Porcelain cannot be tapped, so each of the disconnector's six insulators needs a fitting in its live end, to which a copper contact is screwed. That makes 2,400 fittings a year.

The datum is the centre of the insulator's end face. The porcelain head is 80 mm across. The fitting is sunk into it, flush with the end face, in a bed of cement 2.5 mm thick, and at least 6 mm of porcelain must remain round the cement.

The contact has a flat copper pad, 40 mm wide, that lies on the end face. A tongue 28 mm high stands on its middle. One M8 socket screw goes in above the tongue and one below, with heads 13 mm across.

In a short circuit the contact is pushed sideways, across the pad's width, with up to 1,250 N, acting 40 mm in front of the end face. The fitting carries no current. Condensation occurs.

The fitting has to offer two strong threads close to a brittle rim. I make it a steel disc, 62 mm across and 14 mm thick, turned from S235, knurled round its rim, tapped and zinc plated against condensation.

The two M8 threads lie 23 mm from the centre. There the 13 mm screw heads clear the 28 mm tongue by 2.5 mm. Outside each thread 4 mm of steel is left, or 3.2 mm under the grooves of the rim's knurl, which are at most 0.8 mm deep. With 2.5 mm of cement round the disc, the porcelain wall is still 6.5 mm.

The sideways push tips the pad over its edge, 20 mm from the screws' line. Each screw then pulls with 1,250 x 40/20/2 = 1,250 N, which is light for M8 in steel. The thread runs through the whole 14 mm. That thickness also gives the cement a rim of 3.14 x 62 x 14 = 2,700 mm² to hold. A smooth rim would give the cement nothing to key into. The push's 1,250 x 40 = 50,000 N mm loads the bond there with up to 50,000/(3.14 x 31² x 14) = 1.2 N/mm², and smooth steel can be trusted with about 1 at most. So the rim has a diamond knurl of 1.6 mm pitch over the whole 14 mm, finished to 62 mm across. The disc can then slip only if the cement in the grooves shears, and set cement bears about 3 N/mm².

The threads are also open to the wet cement under the disc, which would fill them. Greased M8 screws, flush with the disc's back, close them until the cement has set, and are then taken out.

CAD program (FreeCAD, mm):

```python
"""Insulator cap."""

import FreeCAD as App
import Part
from FreeCAD import Vector

CAP_SCREWS = (-23, 23)  # M8 threads, closed with greased screws while the cement sets
CAP = (62, 14)  # across the finished knurl, and thick; the diamond knurl, 1.6 pitch, is drawn plain

cap = Part.makeCylinder(CAP[0] / 2, CAP[1], Vector(0, 0, -CAP[1]))
holes = [Part.makeCylinder(8 / 2, CAP[1] + 2, Vector(0, y, -CAP[1] - 1)) for y in CAP_SCREWS]

result = cap.cut(holes)
Part.show(result)
```
